The lever and the cam of a hand switch stand 15 mm apart and must turn as one on a fixed 7.9 mm stud. Both are 2.5 mm steel plates with a square hole, 10.5 mm across flats and 13.5 mm over its rounded corners. Along the stud, from the face of its flange, the lever lies at 1 to 3.5 mm, the cam at 18.5 to 21 mm and a retaining clip at 22 mm; between the plates, the edge of a sliding lock passes 7.2 mm from the axis. A hand puts 150 N on the lever 95 mm out, and with the cam blocked all of that torque goes through this part. The joint is greased and swings 87° in all; 3,000 are wanted each year.

This is a short hollow shaft with a square at each end. The 14 mm body sets the plates 15 mm apart and passes the sliding lock by 0.2 mm. The squares carry the torque and keep lever and cam at a fixed angle.

The torque is 150 N x 95 mm, or 14.3 N·m. It is hardest on the squares, where the 8 mm bore leaves walls of 1.25 mm at the flats: about 70 MPa in shear (14,300 / (2 x 79 x 1.25)).

The ends are spun 0.6 mm out over the plates, in rims 0.8 mm high, so the steel is soft C10C. The finished hub is 21.6 mm long, with 0.2 mm to the flange and to the clip. That length also steadies the lever: 0.1 mm of play on the stud lets the hand's end move some 0.4 mm sideways.

The hub is turned, its bore reamed and its squares milled, then zinc plated.

The part in CadQuery (millimetres):

```python
"""Handle hub. Lever and cam sit on its squares; both ends are spun over.

z = 0 is the lever's inner face, 3.5 mm from the face of the stud's flange; z runs toward the cam.
LEVER_X and CAM_X count from 6 mm behind that flange face.
"""

import cadquery as cq

LINK = 2.5
STUD_HOLE = 8
LEVER_X = 7
CAM_X = 24.5
HUB_D, HUB_SEAT, HUB_FLATS = 14, 13.5, 10.5


def square(d, across, a, b):
    """Four flats on a round."""
    plane = cq.Workplane("XY", origin=(0, 0, a))
    flats = plane.rect(across, across).extrude(b - a)
    return plane.circle(d / 2).extrude(b - a).intersect(flats)


length = CAM_X - LEVER_X - LINK
p = cq.Workplane("XY").circle(HUB_D / 2).extrude(length)
p = p.union(square(HUB_SEAT, HUB_FLATS, -LINK, length + LINK))
for z in (-LINK - 0.8, length + LINK):
    p = p.union(square(HUB_SEAT + 1.2, HUB_FLATS + 1.2, z, z + 0.8))

result = p.faces(">Z").workplane(origin=(0, 0, 0)).hole(STUD_HOLE)
```
